Four servos sit in bays under a drone's wing and tail. Each bay needs a removable lid, flush with the skin, through which the servo's arm reaches out.

Origin on the servo's output axis, seen square to the lid; x along the axis, y forward.

- Skin opening: 75.3 × 50.8 mm, corners 3.4 mm, centred at x −24.75, y −7.5.
- The lid rests on a frame 11.2 mm below the axis, with 2.2 mm tapping screws at x −58 and 8.5, y −28.5 and 13.5.
- The arm occupies x 0 to 2. It is 8 mm wide at the axis and narrows to 5.6 mm at 19 mm. It leans 4° at rest and swings 25° each way.
- The lid goes on after the servo, with the rod not yet attached.
- Air loads are small; stones and rain from below.
- 480 a year.

A thin flat lid is all this needs, and it should survive being taken off often. I choose 1 mm 6061-T6 sheet, laser-cut, tumbled to take off the sharp edges, and painted.

At 74.5 × 50 mm with 3 mm corners it leaves a 0.4 mm gap to the skin all round. Four 2.4 mm holes clear the tapping screws.

On a seat 11.2 mm below the axis no lid can be flush. Near the slot the skin's outer face lies about 10.7 mm below the axis and the lid's 11.2 + 1 = 12.2 mm, so on that seat the lid stands 1.5 mm proud, and up to 2.1 mm at its front edge in the tail. I therefore ask the frames' designer to raise the seat in the wing by 1.5 mm, to 9.7 mm below the axis. In the tail the skin also slopes by 0.8 mm from the lid's rear edge to its front, and the seat there should slope with it, from 9.9 mm below the axis at the rear edge to 9.1 mm at the front. Both seats must be cut flat over the whole skin opening, because the frame's flange follows the inside of the skin and would otherwise reach up to 0.4 mm below them. The lid then lies within 0.3 mm of the skin all over, and that rest is the skin's own curve. One lid fits all four bays.

The slot settles the rest. At the lid's outer face, 10.7 mm from the axis on the raised seat, an arm leaning 29° has moved 10.7 × tan 29° = 5.9 mm, and half its own width adds 3.6 mm. That makes 9.5 mm; on a seat at 11.2 mm it is 6.8 + 3.5 = 10.3 mm. The slot reaches 11.5 mm each way, so it clears the arm on either seat. It is 4 mm wide and leaves 1 mm on both sides of the 2 mm arm. A larger slot would only let in more water. The arm passes through it as the lid goes on, and the rod is attached afterwards.

CAD program (build123d, mm):

```python
"""Servo cover. x and y are the brief's; z = 0 is the middle of the sheet, not the servo's axis."""

from types import SimpleNamespace as Sizes
from build123d import *

HORN_T = 2
# BAY.floor is the brief's seat; the lid's own shape doesn't depend on it
BAY = Sizes(x=(-62, 12.5), y=(-32.5, 17.5), wall=1.5, r=3, flange=3, floor=-11.2, top=6, cover=1, screws=[(x, y) for x in (-58, 8.5) for y in (-28.5, 13.5)])
CUT = Mode.SUBTRACT


def window(xs, ys, radius=0, mode=CUT):
    """A rectangle in a sketch between two values on each axis."""
    with Locations((sum(xs) / 2, sum(ys) / 2)):
        size = abs(xs[1] - xs[0]), abs(ys[1] - ys[0])
        RectangleRounded(*size, radius, mode=mode) if radius else Rectangle(*size, mode=mode)


def hole(d, *places):
    with Locations(*places):
        Circle(d / 2, mode=CUT)


with BuildPart() as part:
    with BuildSketch():
        window(BAY.x, BAY.y, BAY.r, Mode.ADD)
        window((-1, HORN_T + 1), (-11.5, 11.5), 1)
        hole(2.4, *BAY.screws)
    extrude(amount=BAY.cover / 2, both=True)

result = part.part
```
